The last gear and output shaft of a servo, 20,000 a year. z in mm from the lower bearing's underside.
- Lower bearing 6 × 12 × 3, z 0 to 3: its inner ring (⌀7.7 outside) is fixed on a post, so the outer ring turns with this part.
- Upper bearing 6 × 12 × 3, z 7.7 to 10.7: its outer ring is fixed. An O-ring for a ⌀6 shaft lies at z 10.9 to 12.2, and the housing ends at z 12.7.
- Both bearings are already pressed into place; no assembly force may pass through their balls.
- Driver: 11 teeth, module 0.5, 20°, shift +0.4, at 11 mm centres, teeth z 1.4 to 5.05; ratio 3:1. Above it on that axis is a ⌀14.5 wheel.
- Horn: 25-tooth spline, ⌀5.9, about 4 long, M3 screw.
- A plastic hexagon, 4.08 across flats and 2.9 long, enters from below for the position sensor.
- 2.45 N·m; 122 N sideways on the horn.

One piece from wheel to spline avoids a joint at the highest torque. 2.45 N·m over the 8.25 mm pitch radius is about 300 N at the teeth, so it is case-hardened steel, turned from both ends, broached and hobbed. Nickel plating protects the exposed spline.

The wheel has 33 teeth with a shift of −0.4 and is 4.8 wide. The lower bearing sits in a 12.01 pocket inside it, close to the mesh, with 1.4 mm left under the tooth roots. A relief above keeps the gear off the fixed inner ring.

The upper journal is ground to 5.992. Both fits slide, so no press force reaches the balls. The ⌀7 neck passes the neighbouring wheel by 0.26 and stops 0.15 short of the upper bearing.

The weakest section is the ⌀5.2 groove below the spline, with the M3 hole through it. It sees about 100 MPa in shear at stall. The sensor's hexagon is 4 across flats, with chip room above it for the broach.

The model, in build123d:

```python
"""Output gear. It is built from the lower bearing's underside, z = 0; the height constants count from the servo's underside, 24.8 lower."""

import math
from collections import namedtuple
from build123d import *

LEAD_IN = 0.3
Gear = namedtuple("Gear", "module teeth shift backlash topping", defaults=[0])
OUTPUT_WHEEL = Gear(0.5, 33, -0.4, 0.015)
PRESSURE_ANGLE = 20
END_PLAY = 0.15  # between the neck and the upper bearing; it takes up the scatter in the housing's heights
CEILING_Z = 32.5
SPLINE_TEETH, SPLINE_D, SPLINE_ROOT, SPLINE_LAND = 25, 5.9, 5.3, 0.2  # 25T servo spline
SPLINE_Z, SPLINE_TOP, SPLINE_CHAMFER = 37.7, 42.1, 0.6
RUN_OUT_D, RUN_OUT_W, JOURNAL_LEAD = 5.2, 0.6, 0.2  # the spline ends in a groove for the broach's chips
HORN_SCREW, HORN_TAP, HORN_DRILL, HORN_SINK = 3, 5, 6.5, 0.3  # M3
BEARING_BORE, BEARING_D, BEARING_W = 6, 12, 3
OUTER_RING_BORE = 10.2
JOURNAL_D, POCKET_D = BEARING_BORE - 0.008, BEARING_D + 0.01  # g6 and G6: the gear slides in, and no force passes the balls
OUTPUT_Z, OUTPUT_W, UPPER_BEARING_Z = 24.8, 4.8, CEILING_Z
NECK_D, NECK_Z, RING_RELIEF = 7, UPPER_BEARING_Z - END_PLAY, 0.3
SOCKET_AF, SOCKET_DEPTH, CHIP_ROOM = 4, 3, 0.8  # hexagon for the sensor coupler
SOCKET_Z = OUTPUT_Z + BEARING_W + RING_RELIEF
ABOVE = (Align.CENTER, Align.CENTER, Align.MIN)


def level(z):
    return Plane.XY.offset(z)


def tip_d(gear):
    return gear.module * (gear.teeth + 2 + 2 * gear.shift - 2 * gear.topping)


def root_d(gear):
    return gear.module * (gear.teeth - 2.5 + 2 * gear.shift)


def toothed(gear):
    """The outline of an involute gear with round roots, a tooth on +x."""
    alpha = math.radians(PRESSURE_ANGLE)
    base, root, tip = gear.module * gear.teeth / 2 * math.cos(alpha), root_d(gear) / 2, tip_d(gear) / 2
    start, pitch = max(base, root + gear.module / 2), 2 * math.pi / gear.teeth

    def half(r):
        roll = math.acos(min(base / r, 1))
        return (math.pi / 2 + 2 * gear.shift * math.tan(alpha) - gear.backlash / gear.module) / gear.teeth + math.tan(alpha) - alpha - math.tan(roll) + roll

    def at(r, angle):
        return r * math.cos(angle), r * math.sin(angle)

    with BuildSketch(mode=Mode.PRIVATE) as outline:
        with BuildLine():
            for k in range(gear.teeth):
                a = k * pitch
                for side in (-1, 1):
                    ThreePointArc(*[at(r, a + side * half(r)) for r in (start, (start + tip) / 2, tip)])
                ThreePointArc(at(tip, a - half(tip)), at(tip, a), at(tip, a + half(tip)))
                ThreePointArc(at(start, a + half(start)), at(root, a + pitch / 2), at(start, a + pitch - half(start)))
        make_face()
    return outline.sketch


def half_section(points):
    """A half section (radius, z) to revolve about z."""
    with BuildSketch(Plane.XZ, mode=Mode.PRIVATE) as section:
        Polygon(*points, align=None)
    return section.sketch


def spline_points():
    """Corners of the spline's vee teeth."""
    pitch, land = 2 * math.pi / SPLINE_TEETH, SPLINE_LAND / SPLINE_D
    corners = ((SPLINE_D, -land), (SPLINE_D, land), (SPLINE_ROOT, pitch / 2))
    return [(d / 2 * math.cos(k * pitch + a), d / 2 * math.sin(k * pitch + a)) for k in range(SPLINE_TEETH) for d, a in corners]


top, seat, spline = SPLINE_TOP - OUTPUT_Z, NECK_Z - OUTPUT_Z, SPLINE_Z - OUTPUT_Z
floor, r = SOCKET_Z - OUTPUT_Z, SPLINE_D / 2
with BuildPart() as gear:
    with BuildPart():
        with BuildSketch(level(spline)):
            Polygon(*spline_points(), align=None)
        extrude(amount=top - spline)
        revolve(half_section([(r - SPLINE_CHAMFER, top), (r + 0.1, top - SPLINE_CHAMFER - 0.1), (r + 0.1, top)]), Axis.Z, mode=Mode.SUBTRACT)
    extrude(toothed(OUTPUT_WHEEL), amount=OUTPUT_W)
    Cylinder(NECK_D / 2, seat, align=ABOVE)
    with BuildPart() as journal:
        Cylinder(JOURNAL_D / 2, spline - RUN_OUT_W, align=ABOVE)
        chamfer(journal.edges().group_by(Axis.Z)[-1], JOURNAL_LEAD)
    Cylinder(RUN_OUT_D / 2, spline, align=ABOVE)
    # Seat of the lower MR126 bearing, relieved over its inner ring, and the coupler's socket
    Cylinder(POCKET_D / 2, BEARING_W, align=ABOVE, mode=Mode.SUBTRACT)
    Cone(POCKET_D / 2 + LEAD_IN, POCKET_D / 2, LEAD_IN, align=ABOVE, mode=Mode.SUBTRACT)
    Cylinder(OUTER_RING_BORE / 2, floor, align=ABOVE, mode=Mode.SUBTRACT)
    Cylinder(SOCKET_AF / 2, floor + SOCKET_DEPTH + CHIP_ROOM, align=ABOVE, mode=Mode.SUBTRACT)
    with BuildSketch(level(floor)):
        RegularPolygon(SOCKET_AF / 2, 6, major_radius=False)
    extrude(amount=SOCKET_DEPTH, mode=Mode.SUBTRACT)
    # M3 for the horn's screw
    with Locations((0, 0, top)):
        CounterSinkHole(HORN_SCREW / 2, HORN_SCREW / 2 + HORN_SINK, HORN_TAP, 90)
        Hole(2.5 / 2, HORN_DRILL)

result = gear.part
```
